A ring gear runs on forty 8 mm balls round a fixed ring. The fixed ring is yours; 300 a year.

Datum: its seat in an aluminium platform, on the axis, z up. The seat is a 104 mm register, 2 mm deep, round a 60 mm opening that stays free. Six M6 screws hold the ring on a 76 mm circle, the first at 30°. At 180° on that circle the platform has a blind hole for a 5 mm dowel. The balls run on a 105 mm circle at z 10. The outer ring's bore is 106 mm, and its rubber seal presses on your top face at z 18, near 100 mm diameter. Screw heads may not stand above that face.

Tooth forces reach 2.0 kN radially, carried by the balls around 160° when lifting and 20° when lowering. Both rings are one piece, so the balls must go in after nesting. Grease has to be added from above.

Forty balls share 2.0 kN; the worst sees about 5 × 2.0 / 40 = 0.25 kN. That needs a hard race, so the ring is 42CrMo4, turned, drilled, hardened and ground.

It is 103.96 mm outside, 18 mm high, with a 60 mm bore. The groove is made of two arcs of 4.16 mm radius, so the balls bear at 45° and clear the groove's floor. That leaves the floor free for a 2.5 mm grease way, fed from an M4 port in the top at 0°.

The balls enter from the bore through a 10 mm radial hole at 300°. This lies outside the main load zones and midway between two screws. A 5 mm hole from below lets a pin lock a plug there, and the platform then shuts the pin in.

The M6 heads sit in counterbores 6 mm deep, level with the top and inside the seal's track. A 5 mm hole at 180° takes the dowel, which fixes where the filling hole points.

The part in OpenSCAD (millimetres):

```openscad
// Inner ring. The slewing bearing's fixed ring, with its dowel toward -x, the grease way toward +x and the filling hole at the unloaded front.

$fn = 96;
RING_FN = 180;
eps = 0.01;

PITCH = [[3, 0.5], [4, 0.7], [5, 0.8], [6, 1], [8, 1.25]];
CLEAR = [[3, 3.4], [4, 4.5], [5, 5.5], [6, 6.6]];
COUNTERBORE = [[4, 8], [5, 10.5], [6, 11]];
EDGE = 0.5;  // lead-in chamfer
SLIP = 0.04;  // off a spigot's diameter
BORE = 60;
INNER_D = 104;
INNER_H = 18;
INNER_PCD = 76;
INNER_M = 6;
BALL_D = 8;
BALL_PCD = 105;
RACE_Z = 10;
// two arcs: the balls bear at 45 degrees and clear the groove's floor, where the grease comes in
RACE_R = 0.52 * BALL_D;
RACE_OFFSET = 0.1;
PLUG_D = 10;
PLUG_ANGLE = 300;  // the drive pinion loads the ring at 160 degrees in lifting and at 20 in lowering
PIN_D = 5;
PIN_DRILL = 9;
GREASE_M = 4;
GREASE_TAP = 6;
GREASE_Z = 10;
GREASE_WAY = 2.5;

function polar(r, angle) = [r * cos(angle), r * sin(angle)];

function circle_of(pcd, count, start = 0) =
    [for (k = [0 : count - 1]) polar(pcd / 2, start + 360 * k / count)];

INNER_HOLES = circle_of(INNER_PCD, 6, 30);
DOWEL_AT = polar(INNER_PCD / 2, 180);
GREASE_AT = polar(INNER_PCD / 2, 0);
PIN_AT = polar(INNER_PCD / 2, PLUG_ANGLE);

// A blind tapped hole is drilled three pitches deeper than its thread.
function drill_depth(m, thread) = thread + 3 * lookup(m, PITCH);

// A blind thread down from z = 0, with its core hole and drill point.
module tapped_hole(m, thread) {
    core = (m - lookup(m, PITCH)) / 2;
    depth = drill_depth(m, thread);
    rotate_extrude()
        polygon([
            [0, eps], [m / 2, eps], [m / 2, -thread], [core, -thread],
            [core, -depth], [0, -depth - core * tan(20)]
        ]);
}

// The slewing ring's pointed groove, in section: side is 1 in the outer ring and -1 in the inner.
module race_groove(side) {
    translate([BALL_PCD / 2 - side * RACE_OFFSET, RACE_Z])
        intersection() {
            translate([0, RACE_OFFSET]) circle(RACE_R, $fn = 48);
            translate([0, -RACE_OFFSET]) circle(RACE_R, $fn = 48);
        }
}

module ring_section() {
    inner = BORE / 2;
    outer = (INNER_D - SLIP) / 2;
    difference() {
        polygon([
            [inner + EDGE, 0], [outer - EDGE, 0],
            [outer, EDGE], [outer, INNER_H - EDGE],
            [outer - EDGE, INNER_H], [inner + EDGE, INNER_H],
            [inner, INNER_H - EDGE], [inner, EDGE]
        ]);
        race_groove(-1);
    }
}

module counterbored_hole(m) {
    translate([0, 0, -eps])
        cylinder(d = lookup(m, CLEAR), h = INNER_H + 2 * eps);
    translate([0, 0, INNER_H - m])
        cylinder(d = lookup(m, COUNTERBORE), h = m + eps);
}

difference() {
    rotate_extrude($fn = RING_FN) ring_section();
    union() {
        for (p = INNER_HOLES)
            translate(p) counterbored_hole(INNER_M);
        translate([DOWEL_AT[0], DOWEL_AT[1], -eps])
            cylinder(d = PIN_D, h = INNER_H + 2 * eps);
        translate([GREASE_AT[0], GREASE_AT[1], INNER_H])
            tapped_hole(GREASE_M, GREASE_TAP);
        translate([0, 0, RACE_Z])
            rotate([0, 90, PLUG_ANGLE])
                cylinder(d = PLUG_D, h = INNER_D);
        translate([PIN_AT[0], PIN_AT[1], -eps])
            cylinder(d = PIN_D, h = PIN_DRILL + eps);
        translate([GREASE_AT[0], 0, GREASE_Z])
            rotate([0, 90, 0])
                cylinder(d = GREASE_WAY, h = INNER_D);
    }
}
```
